At the top of a 110 kV bushing, current passes from a stud inside a tube to a clamped connector outside. Design the piece between them, which also closes the tube against rain.

- Datum: the tube's upper end face, heights upward.
- The aluminium tube is 40 mm outside and 30 mm inside.
- The copper stud has an M20 x 1.5 thread up to +26 mm. It is pinned below and may be pulled up against its pin.
- A nut's flat top lies at -29 mm. On it lies a rubber gasket 62 by 40 mm, 4 mm thick, to be squeezed to 3.
- The connector clamps on a 30 mm round, up to 52 mm deep, and is 52 mm across. The line pulls sideways with 625 N, 116 mm above its foot.
- 10.5 A, and 0.1 kA for 2 s.
- Tightened with 40 N m.
- 120 a year.

One turned piece of brass does both jobs. C360 cuts cleanly and conducts well enough for 10.5 A, and tin keeps the contact faces sound outdoors.

A loose thread makes a poor contact, so something has to load it. The cap's plain bore is 42 mm wide and 26 mm deep, and its floor lands on the tube's end. Further turning pulls the stud against its pin: 40 N m on M20 gives about 40 / (0.2 × 0.02) = 10 kN. The same seat sets the foot at -26 mm, which leaves the gasket exactly 3 mm.

The thread runs 33 mm on from that floor, 7 mm deeper than the stud reaches, so the stud never bottoms. The body is 66 mm across, to cover the gasket.

The stem for the connector is 30 mm across and 50 mm tall. The line bends its root with 625 × 116 / (π × 30³ / 32) = 27 MPa.

Left smooth and round, body and stem would give a spanner no hold for the 40 N m. So the body has two milled flats over its top 25 mm. They are 55 mm across, a common spanner size, which leaves the 52 mm connector its full seat between them. Below them the body stays round and covers the gasket.

The model, in build123d:

```python
"""Terminal cap. The floor of its plain bore seats on the tube, which preloads the thread that carries the line current and stops the gasket's squeeze.
Heights here start at the cap's foot, 26 mm below the tube's end face"""

from build123d import *

LEAD_IN = 1
CAP_D, CAP_H, CAP_STEM_D = 66, 70, 30
FLATS, FLATS_L = 55, 25  # for the spanner, at the top of the body; the connector, 52 across, stands between them
TUBE_D = 40
TUBE_IN_CAP = 26
DRAW_THREAD = 20
DRAW_THREAD_L = 28
CAP_BORE = TUBE_D + 2
CAP_HOLE_L = TUBE_IN_CAP + DRAW_THREAD_L + 5
HV_SOCKET = (52, 60)


def outline(points):
    """A sketch through points (x, y) or (x, y, corner radius)."""
    if sum(a[0] * b[1] - a[1] * b[0] for a, b in zip(points, [*points[1:], points[0]])) < 0:
        points = points[::-1]
    with BuildSketch() as sketch:
        Polygon(*[p[:2] for p in points], align=None)
        for radius in sorted({p[2] for p in points if len(p) > 2}):
            spots = [Vector(p[:2]) for p in points if p[2:] == (radius,)]
            fillet([v for v in sketch.vertices() if any((Vector(v) - s).length < 0.001 for s in spots)], radius)
    return sketch.sketch


def turned(profile):
    """A profile of (radius, z) revolved about z."""
    with BuildPart() as part:
        with BuildSketch(Plane.XZ):
            add(outline(profile))
        revolve(axis=Axis.Z)
    return part.part


r, stem, skirt, top = CAP_D / 2, CAP_STEM_D / 2, CAP_BORE / 2, CAP_H + HV_SOCKET[1] - 10

blank = turned([(skirt, 0), (r, 0), (r, CAP_H, 3), (stem, CAP_H), (stem, top - LEAD_IN), (stem - LEAD_IN, top), (0, top),
                (0, CAP_HOLE_L), (DRAW_THREAD / 2, CAP_HOLE_L), (DRAW_THREAD / 2, TUBE_IN_CAP), (skirt, TUBE_IN_CAP)])

with BuildPart() as cap:
    add(blank)
    with Locations(*[(0, s * (FLATS + CAP_D) / 2, CAP_H) for s in (-1, 1)]):  # the flats
        Box(CAP_D, CAP_D, 2 * FLATS_L, mode=Mode.SUBTRACT)

result = cap.part
```
